The operating panel of a delivery robot needs a front that frames its screen and guides its keys.

Datum: the cover's outer face at the centre of its opening; u right, v up (mm).
- Opening: 123 x 93 with 5.5 corners, in a 3 mm cover. Bonding tape, 0.15 thick, holds this part to the cover's face round it.
- Behind: a circuit board 122 x 92 that this part carries.
- On the board: a screen module 101 x 60, its face 9 above the board, with a 94.4 x 53.4 picture that stands 1.5 above that face. Both are centred at v 14.
- Two key caps, 21 in diameter, at u -35 and 0, v -30. Each has a foot rim 23.4 wide and 1.5 thick, and travels 1.2 down to the board.
- Lamps at u 17 and 51, v -30.
- A clear window, 16 x 6 x 5, at u 35, v -30.

Hands press and wipe it daily, indoors. 300 a year.

Pockets from both sides, stepped key holes and 300 pieces a year suit powder printing in PA12, which needs no mould.

The body is 122 x 92 mm, 0.5 mm clear of the opening on each side. A front flange of 128 x 98 mm covers that gap and bears on the cover, so a press on the panel goes into the cover. The body reaches 9.5 mm behind the flange. That leaves 1.6 mm of material in front of the screen pocket.

Each key hole is 21.8 mm wide and opens at the back to 24.2 mm, 2.7 mm deep. This is the rim's 1.5 mm plus the 1.2 mm of travel, so the step keeps the key in. Printed fits have 0.4 mm of play on each side; only the raised picture has 0.3 mm, in a window of 95 x 54 mm.

The clear window drops in from the front on to a ledge. Two screw holes at the top and two bolt holes at the bottom hold the board.

The model, in CadQuery:

```python
"""Bezel. The back of its flange lies on z = 0, which the tape holds 0.15 in front of the cover's face."""

import cadquery as cq

CLEAR = {3: 3.4, 4: 4.5, 5: 5.5, 6: 6.6}
SIDES = (1, -1)
BEZEL_W, BEZEL_H, BEZEL_T, BEZEL_R = 128, 98, 1.5, 8
BEZEL_BODY = (122, 92, 9.5)
BEZEL_BODY_R = 5
SCREEN, SCREEN_V = (95, 54), 14
LCD = (101, 60, 6.5)
LCD_LIFT = 2.5
PRINT_PLAY = 0.4
KEY_RIM = 1.2
KEY_FOOT = 1.5
KEY_TRAVEL = 1.2
KEY_D, KEY_V, KEY_U = 21, -30, (-35, 0)
LAMP_D, LAMP_U, LEVEL, LEVEL_U = 4, (17, 51), (16, 6, 5), 35
PANEL_BOLTS = [(side * 52, -40) for side in SIDES]
PANEL_SCREWS, LAMP_ROOM = [(side * 56.5, 36) for side in SIDES], (40, 10, 2)
UP = (True, True, False)
THROUGH = BEZEL_BODY[2] + BEZEL_T


def rounded(length, width, height, radius):
    return cq.Workplane("XY").box(length, width, height, centered=UP).edges("|Z").fillet(radius)


def holes(points, d, depth=THROUGH):
    return back.pushPoints(points).circle(d / 2).extrude(depth)


back = cq.Workplane("XY", origin=(0, 0, -BEZEL_BODY[2]))
front = cq.Workplane("XY", origin=(0, 0, BEZEL_T))
keys = [(u, KEY_V) for u in KEY_U]

bezel = rounded(BEZEL_W, BEZEL_H, BEZEL_T, BEZEL_R).faces(">Z").edges().chamfer(0.6)
bezel = bezel.union(rounded(*BEZEL_BODY, BEZEL_BODY_R).translate((0, 0, -BEZEL_BODY[2])))
bezel = bezel.cut(cq.Workplane("XY").center(0, SCREEN_V).box(*SCREEN, 4 * BEZEL_T))
bezel = bezel.cut(
    back.center(0, SCREEN_V).box(
        LCD[0] + 2 * PRINT_PLAY, LCD[1] + 2 * PRINT_PLAY, LCD_LIFT + LCD[2] + PRINT_PLAY, centered=UP
    )
)
bezel = bezel.cut(holes(keys, KEY_D + 2 * PRINT_PLAY))
bezel = bezel.cut(holes(keys, KEY_D + 2 * (KEY_RIM + PRINT_PLAY), KEY_FOOT + KEY_TRAVEL))
bezel = bezel.cut(holes([(u, KEY_V) for u in LAMP_U], LAMP_D))
bezel = bezel.cut(
    front.center(LEVEL_U, KEY_V).rect(LEVEL[0] + 2 * PRINT_PLAY, LEVEL[1] + 2 * PRINT_PLAY).extrude(-LEVEL[2])
)
bezel = bezel.cut(
    front.center(LEVEL_U, KEY_V).rect(LEVEL[0] - 2, LEVEL[1] - 1.4).extrude(-THROUGH)
)  # leaves a ledge for the window
bezel = bezel.cut(
    back.center(sum(LAMP_U) / 2, KEY_V + 2.5).box(*LAMP_ROOM, centered=UP)
)  # room for the lamps and their resistors
bezel = bezel.cut(holes(PANEL_SCREWS, 2.3, 7.4))
bezel = bezel.cut(holes(PANEL_BOLTS, CLEAR[3]))

result = bezel
```
